One half of a toy's see-through gearbox, which also carries the motor. Datum: output axis on the split plane; x to the tail, y up, z toward the lid, in mm.
- Lid: 2.0 bores, 4.4 deep, at (9.8, −9), (9.8, 9.8), (−32.6, −8.9), (−32.6, 9.7). Its axle seats start at z 5.
- Axles 1.5 × 16, centred on the split, at x −11.65 and −22.3.
- Output hub: 4.6 across at z −5, ends at z −7.5 with a 0.2 chamfer; a 2.5 hexagon shaft continues outward.
- Gears fill z −4.85 to 5, up to 10.05 radius.
- Motor along x, face at x −35.2: 20.1 round, flats 15.1 apart facing z, 25 long, nose 6.1. A 9-wide band from x −49 clips round it.
- Deck: underside y 12.3; 2.8 peg at x −10.5, z −11.4, reaching down to y 8.6.
- Strap: 10 wide from x −28.5, under the belly and up both sides; it holds the halves shut and up against the deck.
- Tooth force 9 N at stall.
- 100,000 yearly, indoors.

The gears must show, so this is clear ABS, moulded with walls of 1.2 to 1.3 mm. Bosses rise to z −5 and leave the gears at least 0.15 mm at this end. They hold the axles in 1.55 mm seats and give the output hub a bearing 2.0 mm long, between the bore's 0.3 mm lead-in and the hub's chamfer. If it takes half the 9 N, that is 4.5/(4.6 × 2.0) = 0.5 MPa. Beyond it a 3.5 mm hole lets the hexagon pass clear.

Four ribbed pegs stand 4.2 mm above the split. The axles enter the lid only over the last 3 mm of closing, so the pegs line the halves up first.

A 1.45 mm cheek runs on beside the motor's flat, with a lip behind its far end. The band's barbs catch behind a cradle there, and two saddles stop it sliding. A ribbed ear with an open slot takes the deck's peg.

CAD program (CadQuery, mm):

```python
"""Gearbox case. The half with the pegs; its cheek runs on beside the motor, with a cradle, two saddles that are the band's stops, and a lip behind the cap."""

import math
import cadquery as cq

DRAFT, SLIGHT_DRAFT = 1, 0.6
PLAY = 0.2  # on the width of the ear's slot and the length of the axles, and at each side of the band
SLIP = 0.1  # on the diameter of a peg in its seat
CRUSH, CRUSH_RIBS, CRUSH_LAND, CRUSH_L, CRUSH_RAMP = 0.15, 4, 0.15, 1.8, 0.5  # a pressed peg grips only by narrow ribs, CRUSH over its bore: about 20 N
LEAD_IN = 0.3
TAPER = math.tan(math.radians(SLIGHT_DRAFT))  # of the hub's bore, the shaft hole and the pegs
DECK_UNDER = 12.3
BOX_M = 0.5
SMALL_Z = 8
MIDDLE_Z = 35
OUTPUT_Z = 39
MESH_CLOSING = 0.1  # the axles stand so much nearer than the pitch circles ask: under load their play takes it up
MIDDLE_AT = MESH_CLOSING - BOX_M * (SMALL_Z + OUTPUT_Z) / 2
CROWN_AT = MIDDLE_AT + MESH_CLOSING - BOX_M * (SMALL_Z + MIDDLE_Z) / 2
BOSS_FACE = 5
END_FLOAT = 0.3
OUTPUT_HUB_D = 4.7
JOURNAL_END = 7.5
JOURNAL_PLAY = 0.15
AXLE_L = 16
AXLE_SEAT = 1.55
CASE_HALF, CASE_WALL, CASE_BELLY, CASE_REAR, CASE_EDGE_R = 9, 1.3, -11.5, 12.3, 0.6
AXLE_BOSS_D, JOURNAL_BOSS_D, SHAFT_BOSS_D, SHAFT_BOSS_END, SHAFT_HOLE = 4, 7, 6, 11, 3.5
CASE_PEGS, CASE_PEG_D, CASE_PEG_L, CASE_BOSS_D = [(9.8, -9), (9.8, 9.8), (-32.6, -8.9), (-32.6, 9.7)], 2, 4.2, 4.4  # the pegs enter before the axles
CASE_CORE_D, CASE_CORE_L = 2, 7.5
BELLY_WINDOW, BELLY_WINDOW_HALF = (-18, 4), 4
EAR_AT, EAR_OUT, EAR_W, EAR_UNDER, EAR_T, EAR_PEG_D = -10.5, 11.4, 6, 8.6, 1.8, 2.8
EAR_RIB_AT, EAR_RIB_L, EAR_RIB_T = 2.2, 5.5, 1
CHEEK_HALF, CHEEK_LIP, CHEEK_LIP_T, MOTOR_PLAY = 7.5, 1.6, 1.1, 0.3
BAND_FROM = -49
BAND_W = 9
CRADLE_HALF = 10.8
CRADLE_T = 3
BAND_STOP_L, BAND_STOP_H = 1.2, 0.7
MOTOR_AT = -35.2
MOTOR_D = 20.1
MOTOR_FLATS = 15.1
MOTOR_L = 25
MOTOR_NOSE_D = 6.1
ON_FLOOR = (True, True, False)
FROM_END = (False, True, False)


def seat_bore(diameter, depth, taper=TAPER):
    """A bore from its floor at z = 0 up to the lead-in at its mouth."""
    r = diameter / 2
    mouth = r + (depth - LEAD_IN) * taper
    return (
        cq.Workplane("XZ")
        .polyline([(0, 0), (r, 0), (mouth, depth - LEAD_IN), (mouth + LEAD_IN, depth), (0, depth)])
        .close()
        .revolve(360, (0, 0, 0), (0, 1, 0))
    )


def crush_ribs(bore, length=CRUSH_L):
    """Narrow ribs on a peg that is SLIP under its bore, from z = 0 to a ramp at their leading end."""
    crest, foot = (bore + CRUSH) / 2, bore / 2 - 2 * SLIP
    apex = crest + CRUSH_LAND / 2
    wedge = cq.Workplane("XY").polyline([(foot, foot - apex), (apex, 0), (foot, apex - foot)]).close().extrude(length)
    rib = (
        cq.Workplane("XZ")
        .polyline([(0, 0), (crest, 0), (crest, length - CRUSH_RAMP), (foot + SLIP, length), (0, length)])
        .close()
        .revolve(360, (0, 0, 0), (0, 1, 0))
        .intersect(wedge)
        .val()
    )
    return cq.Workplane("XY").polarArray(0, 0, 360, CRUSH_RIBS).eachpoint(lambda loc: rib.moved(loc))


def case_block(inset, depth, edge_r):
    outline = (
        cq.Sketch()
        .rect(CASE_REAR - MOTOR_AT - 2 * inset, DECK_UNDER - CASE_BELLY - 2 * inset)
        .vertices()
        .fillet(CASE_BOSS_D / 2 - inset)
    )
    return (
        cq.Workplane("XY", origin=((MOTOR_AT + CASE_REAR) / 2, (CASE_BELLY + DECK_UNDER) / 2, 0))
        .placeSketch(outline)
        .extrude(depth, taper=SLIGHT_DRAFT)
        .faces(">Z")
        .edges()
        .fillet(edge_r)
        .mirror("XY")
    )


def case_openings():
    """The ear's slot, the seat of the motor's nose and the belly window: all open toward the parting, so that the core forms them."""
    slot_w = EAR_PEG_D + PLAY
    slot = (
        cq.Workplane("XZ", origin=(EAR_AT, EAR_UNDER, -(EAR_OUT - 2.5)))
        .slot2D(5 + slot_w, slot_w, 90)
        .extrude(-EAR_T)
    )
    nose = (
        cq.Workplane("YZ", origin=(MOTOR_AT, 0, 0))
        .circle((MOTOR_NOSE_D + 0.1) / 2)
        .extrude(CASE_WALL + 0.2, both=True)
    )
    lean = BELLY_WINDOW_HALF / math.tan(math.radians(85))
    window = (
        cq.Workplane("XZ", origin=(0, CASE_BELLY - 1, 0))
        .polyline([
            (BELLY_WINDOW[0], 0),
            (BELLY_WINDOW[1], 0),
            (BELLY_WINDOW[1] - lean, -BELLY_WINDOW_HALF),
            (BELLY_WINDOW[0] + lean, -BELLY_WINDOW_HALF),
        ])
        .close()
        .extrude(-CASE_WALL - 1 - PLAY)
    )
    return slot.union(nose).union(window)


def journal_bore():
    floor = JOURNAL_END + END_FLOAT / 2
    return seat_bore(OUTPUT_HUB_D - 2 * floor * TAPER + JOURNAL_PLAY, floor - BOSS_FACE).translate((0, 0, -floor))


def case_half():
    """x runs to the tail, y up, z across from the parting."""
    inside = CASE_HALF - CASE_WALL
    half = case_block(0, CASE_HALF, CASE_EDGE_R).cut(case_block(CASE_WALL - 0.1, inside, CASE_EDGE_R / 2))

    half = (
        half
        .union(
            cq.Workplane("XY", origin=(0, 0, -inside))
            .circle(JOURNAL_BOSS_D / 2)
            .extrude(inside - BOSS_FACE, taper=DRAFT)
        )
        .union(
            cq.Workplane("XY", origin=(0, 0, -inside))
            .pushPoints([(MIDDLE_AT, 0), (CROWN_AT, 0)])
            .circle(AXLE_BOSS_D / 2)
            .extrude(inside - BOSS_FACE, taper=DRAFT)
        )
        .union(
            cq.Workplane("XY", origin=(0, 0, -inside))
            .pushPoints(CASE_PEGS)
            .circle(CASE_BOSS_D / 2 - 0.1)
            .extrude(inside, taper=SLIGHT_DRAFT)
        )
        .union(
            cq.Workplane(cq.Plane((0, 0, -CASE_HALF), (1, 0, 0), (0, 0, -1)))
            .circle(SHAFT_BOSS_D / 2)
            .extrude(SHAFT_BOSS_END - CASE_HALF, taper=5 * DRAFT)
        )
    )

    # the hexagon passes clear; the output gear's hub is the journal
    shaft_hole = (
        seat_bore(SHAFT_HOLE, SHAFT_BOSS_END - BOSS_FACE)
        .translate((0, 0, BOSS_FACE))
        .rotate((0, 0, 0), (1, 0, 0), 180)
    )
    half = half.cut(shaft_hole).cut(journal_bore())

    # the corner bosses are cored from outside
    half = half.cut(
        cq.Workplane("XY", origin=(0, 0, -CASE_HALF))
        .pushPoints(CASE_PEGS)
        .circle(CASE_CORE_D / 2)
        .extrude(CASE_CORE_L, taper=DRAFT)
    )

    ear = (
        cq.Workplane("XZ", origin=(EAR_AT, EAR_UNDER, 0))
        .moveTo(-EAR_W / 2 - 0.2, -inside - 0.5)
        .lineTo(EAR_W / 2 + 0.2, -inside - 0.5)
        .lineTo(EAR_W / 2, -EAR_OUT)
        .threePointArc((0, -EAR_OUT - EAR_W / 2), (-EAR_W / 2, -EAR_OUT))
        .close()
        .extrude(-EAR_T)
    )
    half = half.union(ear)
    for x in (EAR_AT - EAR_RIB_AT, EAR_AT + EAR_RIB_AT):
        half = half.union(
            cq.Workplane("YZ", origin=(x, 0, 0))
            .polyline([(EAR_UNDER, -CASE_HALF), (EAR_UNDER, -EAR_OUT), (EAR_UNDER - EAR_RIB_L, -CASE_HALF)])
            .close()
            .extrude(EAR_RIB_T / 2, both=True)
        )
    half = half.cut(case_openings())

    seat_floor = (AXLE_L + PLAY) / 2
    axle_seat = seat_bore(AXLE_SEAT, seat_floor - BOSS_FACE, taper=0)
    for x in (MIDDLE_AT, CROWN_AT):
        half = half.cut(axle_seat.translate((x, 0, -seat_floor)))
    return half


cheek_end, cheek_in = MOTOR_AT - MOTOR_L - MOTOR_PLAY - CHEEK_LIP_T, MOTOR_FLATS / 2
stops = BAND_FROM - PLAY - BAND_STOP_L, BAND_FROM + BAND_W + PLAY

cheek = cq.Workplane("XY", origin=(cheek_end, 0, -CASE_HALF)).box(
    MOTOR_AT + CASE_WALL - PLAY - cheek_end, 2 * CHEEK_HALF, CASE_HALF - cheek_in, centered=FROM_END
)
lip = cq.Workplane("XY", origin=(cheek_end + CHEEK_LIP_T / 2, 0, -cheek_in)).box(
    CHEEK_LIP_T, 2 * CHEEK_HALF, CHEEK_LIP, centered=ON_FLOOR
)

cradle_l = MOTOR_AT + CASE_WALL / 2 - stops[0]
cradle = (
    cq.Workplane("XY", origin=(stops[0], 0, -CASE_HALF))
    .box(cradle_l, 2 * CRADLE_HALF, CRADLE_T, centered=FROM_END)
    .cut(
        cq.Workplane("XY", origin=(stops[0], 0, -cheek_in))
        .box(cradle_l, 2 * (CRADLE_HALF - CHEEK_LIP_T), CRADLE_T, centered=FROM_END)
    )
)

# the motor's flats face z
motor = (
    cq.Workplane("YZ")
    .circle(MOTOR_D / 2)
    .extrude(BAND_STOP_L)
    .intersect(cq.Workplane("YZ").rect(2 * MOTOR_D, MOTOR_FLATS).extrude(BAND_STOP_L))
)
saddle = (
    cq.Workplane("XY", origin=(0, 0, -CASE_HALF))
    .box(BAND_STOP_L, 2 * (CRADLE_HALF + BAND_STOP_H), CRADLE_T, centered=FROM_END)
    .cut(motor)
)

case = case_half().union(cheek).union(lip).union(cradle)
for x in stops:
    case = case.union(saddle.translate((x, 0, 0)))

peg_r = (CASE_PEG_D - SLIP) / 2
peg_tip = peg_r - CASE_PEG_L * TAPER
peg = (
    cq.Workplane("XZ")
    .polyline([
        (0, 0),
        (peg_r, 0),
        (peg_tip + LEAD_IN * TAPER, CASE_PEG_L - LEAD_IN),
        (peg_tip - LEAD_IN, CASE_PEG_L),
        (0, CASE_PEG_L),
    ])
    .close()
    .revolve(360, (0, 0, 0), (0, 1, 0))
    .union(crush_ribs(CASE_PEG_D))
)
for x, y in CASE_PEGS:
    case = case.union(peg.translate((x, y, 0)))

result = case
```
